- The last piece of a robot arm: tools are screwed to it, and it gives them a power and signal socket.
- Tool side: ISO 9409-1-50-4-M6. Face 63 across, four M6 on a 50 circle, centring recess 31.5, a 6 mm pin hole on the same circle at 90°.
- Datum: the face of the last joint. The tool face lies 35.3 from it.
- Joint: a spigot 62.96 across and 8 long, with eight evenly spaced radial M3 threads 4.2 from the datum, the first at 22.5°. A rubber band 8.5 wide, for a neck of 70, covers the screws.
- Inside: a voltage converter, 25.4 × 25.4 × 10, glued down, with wires over it.
- Socket: thread M10 × 0.75 under a rim 13 across, entering from the side at −20°, 15.5 from the datum.
- The joint housing beside it is 76 across; don't stand out beyond it.
- Load: 5 kg, and 28 N m at peak.
- 12 a year.

The standard fixes the tool side and the joint fixes the other, so the work lies in fitting the electronics between them. I turn it from 6061 bar, drill the tool face on the mill, and anodise it.

The joint side is a 63 mm socket, 21 deep. The spigot fills the first 8, and the remaining 13 take the 10 mm converter and its wires. Between this floor and the 6 mm recess, 8.3 mm of metal stay.

The M6 holes are blind, with 9 mm of thread. Their drill points end 1.3 mm short of the floor, so the cavity stays closed to water from the tool side.

The neck is 70 across, for the band, which leaves a 3.5 mm wall for the eight countersunk M3. At 28 N m each carries about 110 N. Beyond it the body grows to 75, just inside the housing's outline. There the wall is 6 mm and can hold the socket's fine thread. On the round body the socket's rim would have no flat to seal on: toward the joint it would stand up to 2.4 mm clear over the step to the neck, and water could reach the converter. So a spot face 14 across lies round this thread, 35.1 from the axis, just above the neck; 3.6 mm of wall stay there, for nearly five turns of thread. A short cone leads down to the 63 mm face.

The model, in OpenSCAD:

```openscad
// Tool flange.

$fn = 180;

PITCH = 1;  // M6 thread
CLEAR = 3.4;  // clearance hole, M3
TAP_DRILL = 5;  // M6
CSK_HEAD = 2.24;  // ISO 10642: head over thread diameter,
CSK_SUNK = 0.2;  // and how far the head lies under the face
LEAD_IN = 0.4;  // chamfer on turned edges
eps = 0.3;  // cutters stand this far out of the material

TOOL_REACH = 82.3;
CAST_STOCK = 1.5;

// housing
barrel = 76;
port_d = 73;
out = 47;  // coupling plane

// coupling: a spigot in a socket, with countersunk radial screws under a band
socket = 63;
spigot = 8;
neck = port_d - 2 * CAST_STOCK;
neck_length = spigot + 0.9;
m = 3;
radial_count = 8;
radial_z = 4.2;

// ISO 9409-1-50-4-M6
TOOL_D = 63;
TOOL_CIRCLE = 50;
TOOL_RECESS = 31.5;
TOOL_RECESS_DEPTH = 6;
TOOL_PIN = 6;
TOOL_THREAD = 6;

TOOL_H = TOOL_REACH - out;
TOOL_NOSE = 6;
TOOL_COLLAR = 26;
TOOL_FLOOR = 21;
TOOL_SOCKET_Z = -15.5;
TOOL_SOCKET_ANGLE = -20;
SOCKET_THREAD = 10;
SOCKET_SEAT_D = 14;  // a spot face for the socket's rim,
SOCKET_SEAT = 35.1;  // and how far it lies from the axis

face = -TOOL_H;
collar = barrel - 1;

// Holes have their mouth at z = 0 and go down.

// A blind hole is drilled deeper than its thread, and ends in the drill's point.
module tapped_hole(d, depth, core_d, drilled_depth) {
    rotate_extrude()
        polygon([
            [0, eps], [d / 2, eps], [d / 2, -depth],
            [core_d / 2, -depth], [core_d / 2, -drilled_depth],
            [0, -drilled_depth - 0.6 * core_d / 2]
        ]);
}

module reamed_hole(d, depth) {
    rotate_extrude()
        polygon([
            [0, eps], [d / 2, eps], [d / 2, -depth],
            [0, -depth - 0.6 * d / 2]
        ]);
}

module countersunk_hole(d, depth, countersink) {
    r = d / 2;
    sink = countersink / 2;
    rotate_extrude()
        polygon([
            [0, eps], [sink + eps, eps], [r, r - sink],
            [r, -depth], [0, -depth]
        ]);
}

module flat_hole(d, depth) {
    translate([0, 0, -depth])
        cylinder(d = d, h = depth + eps);
}

// Places on the tool's bolt circle, each looking down out of the face.
module on_face(angles) {
    for (a = angles)
        rotate([0, 0, a])
            translate([TOOL_CIRCLE / 2, 0, face])
                rotate([180, 0, 0])
                    children();
}

// Places around the flange, each looking outwards.
module radial(diameter, angles, z) {
    for (a = angles)
        rotate([0, 0, a])
            translate([diameter / 2, 0, z])
                rotate([0, 90, 0])
                    children();
}

module body() {
    rotate_extrude()
        polygon([
            [0, face + TOOL_RECESS_DEPTH],
            [TOOL_RECESS / 2, face + TOOL_RECESS_DEPTH],
            [TOOL_RECESS / 2, face + LEAD_IN],
            [TOOL_RECESS / 2 + LEAD_IN, face],
            [TOOL_D / 2 - LEAD_IN, face],
            [TOOL_D / 2, face + LEAD_IN],
            [TOOL_D / 2, face + TOOL_NOSE],
            [collar / 2, -TOOL_COLLAR],
            [collar / 2, -neck_length - 2],
            [neck / 2, -neck_length],
            [neck / 2, -LEAD_IN],
            [neck / 2 - LEAD_IN, 0],
            [socket / 2 + LEAD_IN, 0],
            [socket / 2, -LEAD_IN],
            [socket / 2, -TOOL_FLOOR],
            [0, -TOOL_FLOOR]
        ]);
}

difference() {
    body();

    // tool screws and pin
    on_face([45 : 90 : 315])
        tapped_hole(TOOL_THREAD, 9, TAP_DRILL, 9 + 2.5 * PITCH);
    on_face([90])
        reamed_hole(TOOL_PIN + 0.01, 7);

    // radial screws of the coupling
    radial(neck, [for (k = [0 : radial_count - 1]) 360 * (k + 0.5) / radial_count], -radial_z)
        countersunk_hole(CLEAR, (neck - socket) / 2 + 1, CSK_HEAD * m + 2 * CSK_SUNK);

    // tool socket and its spot face
    radial(2 * SOCKET_SEAT, [TOOL_SOCKET_ANGLE], TOOL_SOCKET_Z)
        flat_hole(SOCKET_THREAD, 5);
    radial(collar, [TOOL_SOCKET_ANGLE], TOOL_SOCKET_Z)
        flat_hole(SOCKET_SEAT_D, collar / 2 - SOCKET_SEAT);
}
```
